Behind a dispenser's 2 mm steel bulkhead, one part must hold the pump motor and anchor the pump head that hangs in front. Measure from the rotor axis and from the bulkhead's rear face.

- The pump's two M4 screws come through at 25 mm either side, 7 above. A 70 N hand on the pump, 126.5 mm ahead of the datum face, makes each pull 230 N.
- A steel partition stands 40.5 mm right, with M4 clearance holes 9.5 and 36.5 mm back, 16 below.
- The NEMA 17 motor's flange is 42 mm back: 22 mm pilot, M3 on 31 mm pitch.
- Inside turn a coupling, whose set screws are tightened from above, and a 40 mm disc, 26.5 mm back. A slot sensor, 6.4 x 12 mm, reaches up to this disc from 26 mm below the axis; its M3 screw is 16 mm right.
- A sliding cover passes 22 mm above and 34.5 mm left, where its skirt ends 11.5 mm above the axis. Its earth lead ends here, in a ring for an M4 screw.

Dry space. 500 a year.

Sheet steel alone would flex under the leaning hand, so the mount is a stiff block that passes the moment on to the partition. It is milled from 6061-T6 and left bare, because the earth lead needs metal contact.

- It is a trough, open at the top for the coupling's screws. The inside is 42 mm wide and its floor lies 22 mm below the axis, so the 40 mm disc clears by 1 and 2 mm.
- The side walls are 10 mm thick, to hold the pump screws' M4 threads lengthwise. They end 20 mm above the axis, 2 mm under the sliding cover.
- A foot on the right meets the partition. If it took the whole moment, its two screws, 27 mm apart, would see 70 x 149.5 / 27 = 390 N each, plus half the hand's weight.
- The motor wall and floor are 4 mm thick. A window in the floor admits the sensor.

CAD program (CadQuery, mm):

```python
"""Motor mount.

The origin is on the rotor axis at the motor's flange, 42 mm behind the bulkhead's rear face; x points right, y back and z up.
"""

import cadquery as cq

PLATE = 2
WALL_Y = 3.5  # bulkhead's front face; this, PARTITION_X and AXIS_X are places in the whole dispenser
PARTITION_X = -44
AXIS_X = -84.5
PUMP_SCREWS = [(-25, 7), (25, 7)]
MOUNT_L, MOUNT_WALL, MOUNT_SCREWS, MOUNT_EARTH = 42, 4, [(-32.5, -16), (-5.5, -16)], (-31, -12, -14)
COUPLING_L = 23
COUPLING_HUB = 7
INDEX_DROP = 26
PUMP_MOTOR = dict(side=42.3, length=48, pitch=31, deep=4.5, shaft=24, flat=15)  # NEMA 17
MOTOR_Y = WALL_Y + PLATE + MOUNT_L
COUPLING_Y = MOTOR_Y - PUMP_MOTOR["shaft"] + COUPLING_HUB - COUPLING_L / 2
VANE_Y = COUPLING_Y + COUPLING_L / 2 + 1.5
SENSOR_SCREW = 16  # from the fork to its screw
UNC_4 = 2.85
PITCH = {2: 0.4, UNC_4: 0.635, 3: 0.5, 4: 0.7, 8: 1.25}


def tapped(face, places, d, depth):
    """Blind threads, with the tap drill's run-out under them."""
    threads = face.pushPoints(places).circle(d / 2).extrude(-depth)
    drills = face.pushPoints(places).circle((d - PITCH[d]) / 2).extrude(-(depth + 2.5 * PITCH[d]))
    return threads.union(drills)


foot, sensor_y = PARTITION_X - AXIS_X, VANE_Y - MOTOR_Y

mount = (
    cq.Workplane("XZ")
    .moveTo(-31, -INDEX_DROP)
    .lineTo(foot, -INDEX_DROP)
    .lineTo(foot, -6)
    .lineTo(31 + 6.5, -6)
    .tangentArcPoint((31, -6 + 6.5), relative=False)
    .lineTo(31, 20)
    .lineTo(-31, 20)
    .close()
    .extrude(MOUNT_L)
)

pocket_bottom, pocket_top = MOUNT_WALL - INDEX_DROP, 30
pocket = (
    cq.Workplane("XZ", origin=(0, -MOUNT_WALL, (pocket_bottom + pocket_top) / 2))
    .rect(42, pocket_top - pocket_bottom)
    .extrude(MOUNT_L)
    .edges("|Y")
    .fillet(6.5)
)
sensor_slot = (
    cq.Workplane("XY", origin=(0, sensor_y, -INDEX_DROP))
    .rect(11, 12.4)
    .extrude(MOUNT_WALL)
    .edges("|Z")
    .fillet(2.2)
)
mount = mount.cut(pocket).cut(sensor_slot)

motor_boss = cq.Workplane("XZ").circle(22.1 / 2).extrude(MOUNT_WALL)
motor_screws = (
    cq.Workplane("XZ")
    .rarray(PUMP_MOTOR["pitch"], PUMP_MOTOR["pitch"], 2, 2)
    .circle(3.4 / 2)
    .extrude(MOUNT_WALL)
)
sensor_screw = (
    cq.Workplane("XY", origin=(SENSOR_SCREW, sensor_y, -INDEX_DROP))
    .circle(3 / 2)
    .extrude(2 * MOUNT_WALL)
)
earth = cq.Workplane("YZ", origin=MOUNT_EARTH).circle(4 / 2).extrude(11)
mount = mount.cut(motor_boss).cut(motor_screws).cut(sensor_screw).cut(earth)

mount = mount.cut(tapped(cq.Workplane("XZ", origin=(0, -MOUNT_L, 0)), PUMP_SCREWS, 4, 11))
mount = mount.cut(tapped(cq.Workplane("YZ", origin=(foot, 0, 0)), MOUNT_SCREWS, 4, 11))

result = mount
```
